A child holds this flying spinner between two still caps while its body turns. You have the upper one. Measure heights from the rim of the lower cap's dished finger face.

The cap goes on a steel spindle whose top end is 1.8 mm across with a knurl to 1.92, from 34.1 up to 37.9. Below it is a ball bearing with its top at 33.7; only its inner ring, 2.6 across, may be touched, and the cap must leave the spindle 0.35 of end play there. The turning lid has its top at 35.65, out to radius 12.65, with a clear hole of radius 2.15 round the spindle. Cooling air has to reach two openings in that lid, between 4 and 9.5 mm from the axis.

The finger presses down with 30 N, up to 3 mm off centre. The whole toy may be 45 mm high. Make 300,000 a year.

The finger's force should go straight into the spindle, so the bore ends in a 0.9 mm floor that rests on the spindle's end. Shear round that floor is 30 / (π × 1.8 × 0.9) = 6 MPa. The bore is 1.78 mm, and the knurl bites into it over about 3.3 mm. The boss narrows to a 2.6 mm nose at 34.05, which sets the end play and can meet only the inner ring.

The cap is 24.8 mm across with its rim at 40 mm. A dish 1.2 mm deep guides the finger to the middle, where the face has only a 0.9 mm vent inside radius 4. Twelve arc slots further out let air down to the lid. They weaken the face, so a 1.5 mm rib runs under each of the four spokes. The ribs clear the lid by 0.65 mm, or 0.3 with the end play used up.

It is moulded in ABS for stiffness and for a firm press fit, with walls of about 1 mm.

The model, in build123d:

```python
"""Upper cap."""

import functools
from build123d import *

ROOT_ROUND = 0.35
LID_TOP_Z = 35.65
HEIGHT = 40.0
CAP_R, CAP_Z, CAP_T = 12.4, 36.8, 1.0
DISH_Z, DISH_FLAT_R, DISH_R, VENT_D = 38.8, 3.4, 9.2, 0.9
CAP_SLOTS, CAP_SPOKE_W, CAP_SPOKES = ((4.0, 5.7), (6.8, 8.1), (9.1, 11.0)), 3.2, (45, -45)
CAP_BOSS_D, CAP_RIB_W, CAP_RIB_Z = 3.7, 1.5, 36.3  # a rib under each spoke keeps the skirt off the lid in a pinch
KNURL_D = 1.8
CAP_PRESS = 0.02
SPINDLE_TOP_Z = 37.9
BEARING_W = 2.0
INNER_RING_D = 2.6
TOP_BEARING_Z = 31.7
SPINDLE_PLAY = 0.35


@functools.cache
def make_upper_cap():
    boss_z, hole = TOP_BEARING_Z + BEARING_W + SPINDLE_PLAY, (KNURL_D - CAP_PRESS) / 2
    with BuildPart() as rib:
        with BuildSketch(Plane.XZ):
            with BuildLine():
                Polyline((CAP_BOSS_D / 2 - 0.3, CAP_RIB_Z), (DISH_FLAT_R, CAP_RIB_Z), (CAP_R - CAP_T / 2, CAP_Z + 0.3), (CAP_R - CAP_T / 2, HEIGHT - CAP_T / 2), (DISH_R, HEIGHT - CAP_T / 2),
                         ((DISH_FLAT_R + DISH_R) / 2, DISH_Z - 0.2), (CAP_BOSS_D / 2 - 0.3, DISH_Z - CAP_T / 2), close=True)
            make_face()
        extrude(amount=CAP_RIB_W / 2, both=True)
    with BuildPart() as cap:
        with BuildSketch(Plane.XZ) as section:
            with BuildLine():
                TangentArc((DISH_FLAT_R, DISH_Z), (DISH_R, HEIGHT), tangent=(1, 0))
                TangentArc((DISH_FLAT_R, DISH_Z - CAP_T), (DISH_R + 0.2, HEIGHT - CAP_T), tangent=(1, 0))
                Polyline((DISH_R, HEIGHT), (CAP_R - 0.05, HEIGHT), (CAP_R, CAP_Z), (CAP_R - CAP_T, CAP_Z), (CAP_R - CAP_T - 0.05, HEIGHT - CAP_T), (DISH_R + 0.2, HEIGHT - CAP_T))
                # boss: its nose meets the bearing's inner ring only, and the spindle's end stops on its floor
                Polyline((DISH_FLAT_R, DISH_Z - CAP_T), (CAP_BOSS_D / 2 + 0.5, DISH_Z - CAP_T), (CAP_BOSS_D / 2 + 0.3, CAP_RIB_Z - 0.1), (CAP_BOSS_D / 2, LID_TOP_Z + 0.2), (CAP_BOSS_D / 2 - 0.05, boss_z + 0.5),
                         (INNER_RING_D / 2, boss_z), (hole + 0.15, boss_z), (hole, boss_z + 0.3), (hole, SPINDLE_TOP_Z), (VENT_D / 2, SPINDLE_TOP_Z), (VENT_D / 2, DISH_Z), (DISH_FLAT_R, DISH_Z))
            make_face()
            fillet(section.vertices().group_by(Axis.Y)[-1].sort_by(Axis.X)[-1], 0.5)
            fillet(section.vertices().sort_by_distance((CAP_BOSS_D / 2 + 0.5, DISH_Z - CAP_T))[0], ROOT_ROUND)
        revolve(axis=Axis.Z)
        with BuildSketch(Plane.XY.offset(CAP_Z)) as slots:
            for inside, outside in CAP_SLOTS[::-1]:
                Circle(outside)
                Circle(inside, mode=Mode.SUBTRACT)
            for angle in CAP_SPOKES:
                Rectangle(2 * CAP_R, CAP_SPOKE_W, rotation=angle, mode=Mode.SUBTRACT)
            fillet(slots.vertices(), 0.25)
        extrude(amount=HEIGHT - CAP_Z + 1, mode=Mode.SUBTRACT)
        with PolarLocations(0, 2 * len(CAP_SPOKES), CAP_SPOKES[0]):
            add(rib.part)
    return cap.part


result = make_upper_cap()
```
